When a 600 V breaker opens on a fault of up to 25 kA, the arc starts on a fixed contact, 12 mm square and 3 mm high, brazed to a copper bar 20 mm wide. A piece on the bar has to take the arc's foot from the contact and lead it under a stack of steel splitter plates, without ever touching the moving contact that lands on the fixed one. Measured from the fixed contact's centre toward the supply end, the plates reach to 18 mm and the countersink of the bar's screw begins at 24 mm; the lowest plate hangs 7.7 mm above the bar, and 6,000 pieces are needed a year.

The arc's foot would melt the copper bar, so the runner is steel, which melts some 400 K higher and, being magnetic, attracts the arc. It is blanked from 2 mm DC01 in one stroke, which suits 6,000 a year, and nickel plated so that it brazes well to the bar.

At 2 thick it lies 1 below the contact's face, so the moving contact cannot reach it. It is 20 wide, as the bar is, and ends 20 from the contact's centre: 2 past the plates and 4 short of the screw.

A notch 13 wide and 6.5 deep fits round the supply-side half of the contact with 0.5 to spare. The arc thus finds steel close by on three sides. The two prongs left are 3.5 wide, well over the sheet's thickness, so they blank cleanly. The outer corners and the notch's inner ones have a radius of 1.

The part in CadQuery (millimetres):

```python
"""Arc runner. Its fork lies round the fixed contact, and takes the arc's root from there to the plates.

X = 0 is the middle of the breaker: the fixed contact's centre is at X = -68, and the supply end lies toward -X. Z = 0 is the top of the bar."""

import cadquery as cq

BAR_W = 20
LINE_BAR_END = -61.5
TIP_X = -68
FIXED_TIP = (12, 12)
RUNNER_X, RUNNER_T = (-88, TIP_X), 2


def block(xs, width, height, r):
    """A plate on the XY plane, centred on the X axis, with rounded corners."""
    return (
        cq.Workplane("XY", origin=(xs[0], 0, 0))
        .box(xs[1] - xs[0], width, height, centered=(False, True, False))
        .edges("|Z")
        .fillet(r)
    )


runner = block(RUNNER_X, BAR_W, RUNNER_T, r=1)
slot = block((TIP_X - FIXED_TIP[0] / 2 - 0.5, LINE_BAR_END), FIXED_TIP[1] + 1, RUNNER_T, r=1)

result = runner.cut(slot)
```
